Each leg beam of a demolition robot is a narrow box between a face plate and a back plate. The machine's spine is welded to the back plate only, so the face plate's load needs a way across. This part provides it, in line with a side wall of the spine, which is 15 mm thick.

Measured from the beam's mid-plane and from the floor:

- face and back plates: inner faces at ±35 mm
- beam floor: upper side at 368 mm; beam top: underside at 500 mm
- two 14 mm hoses cross it, 1 and 11 mm from the mid-plane, at heights of 438 and 466 mm
- load: up to 55 kN of shear from face to back
- wet and dirty surroundings
- 160 a year

The four plates around it fix the outline at 70 × 132 mm. Thickness and hose opening are what remain to be chosen.

I cut it by laser from S355, 15 mm thick like the spine wall behind it, so that the load runs straight on. The opening is 40 × 64 mm with 18 mm corners, centred at a height of 450. That leaves nearly 2 mm beside the outer hose and more above and below the pair. Brushing the blank on both faces breaks the opening's edges by just 0.3 to 0.5 mm, and a hose that stirs by 2 mm would chafe on them. A radius cutter therefore rounds them by 3 mm on both faces. Clips would need seats of their own in this narrow box, so each hose wears a woven nylon sleeve instead where it crosses the web, 100 mm long and tied to the hose at both ends. Its 1 mm wall fits in the gap, and wears in the hose's stead if the two still touch.

The opening leaves a strip of 50 mm below and 18 mm above. The lower one is far stiffer and takes nearly all the shear. It bends over half the opening's width: 55 kN × 20 mm / 6,130 mm³, with its rounded edges, = 179 MPa, about half the yield strength. Its mean shear, if it takes all the load, is 55 kN / 746 mm² = 74 MPa, against 205 MPa at yield.

The lower strip also dams the beam floor. Between this web and its fellow at the spine's other side, undrained water stands 34 mm deep before it reaches the window in the face plate. I therefore ask the beam floor's designer for a 20 mm hole midway between the two webs, cut before the beam is welded. This strip can then stay whole.

The part in build123d (millimetres):

```python
"""Beam web. It stands in line with a side of the spine, and hands the face plate's load to it; the leg's hoses pass through."""

import cmath
import math
from build123d import *

SPINE_T = 15
FLOOR_T = 10
BEAM_GAP = 35
BEAM_FLOOR = 358
BEAM_COVER_Z = 450
BEAM_TOP_Z = 500
BEAM_HOSE_WAY = (40, 64)
BEAM_HOSE_EDGE_R = 3


def pair(point):
    return (point.real, point.imag)


def tangents(corners):
    """The straight runs between the corners of an anticlockwise outline."""
    spots = [complex(c[0], c[1]) for c in corners]
    return [[a, b] for a, b in zip(spots, spots[1:] + spots[:1])]


def outline(*corners):
    """A sketch from its corners: (x, y) is sharp, (x, y, r) has a fillet."""
    runs, arcs = tangents(corners), []
    ways = [(b - a) / abs(b - a) for a, b in runs]
    for k, corner in enumerate(corners):
        if len(corner) == 3:
            turn, radius = cmath.phase(ways[k] / ways[k - 1]), corner[2]
            runs[k - 1][1] -= ways[k - 1] * radius * math.tan(abs(turn) / 2)
            runs[k][0] += ways[k] * radius * math.tan(abs(turn) / 2)
            spoke = -1j * ways[k - 1] * math.copysign(radius, turn)
            arcs.append((runs[k - 1][1], runs[k - 1][1] - spoke + spoke * cmath.exp(0.5j * turn), runs[k][0]))
    with BuildSketch() as sketch:
        with BuildLine():
            for a, b in runs:
                if abs(b - a) > 1e-6:
                    Line(pair(a), pair(b))
            for arc in arcs:
                ThreePointArc(*map(pair, arc))
        make_face()
    return sketch.sketch


def oblong(x0, x1, y0, y1, radius=0):
    return [(x, y, radius) if radius else (x, y) for x, y in ((x0, y0), (x1, y0), (x1, y1), (x0, y1))]


def centred(width, height, radius=0):
    return oblong(-width / 2, width / 2, -height / 2, height / 2, radius)


def plate(t, shape, holes=(), windows=()):
    """A flat piece on the XY plane. shape: its corners, or a diameter; holes: (x, y, d); windows: corners."""
    with BuildPart() as part:
        with BuildSketch():
            add(outline(*shape)) if isinstance(shape, list) else Circle(shape / 2)
            for d in {hole[2] for hole in holes}:
                with Locations(*[hole[:2] for hole in holes if hole[2] == d]):
                    Circle(d / 2, mode=Mode.SUBTRACT)
            for window in windows:
                add(outline(*window), mode=Mode.SUBTRACT)
        extrude(amount=t)
    return part.part


low = BEAM_FLOOR + FLOOR_T

with BuildPart() as web:
    add(plate(SPINE_T, oblong(-BEAM_GAP, BEAM_GAP, low, BEAM_TOP_Z), windows=[[(x, z + BEAM_COVER_Z, r) for x, z, r in centred(*BEAM_HOSE_WAY, 18)]]))
    # The opening's edges are rounded on both faces, so that they don't cut a hose that touches them
    fillet([edge for face in web.faces().filter_by(Axis.Z) for wire in face.inner_wires() for edge in wire.edges()], BEAM_HOSE_EDGE_R)

result = web.part
```
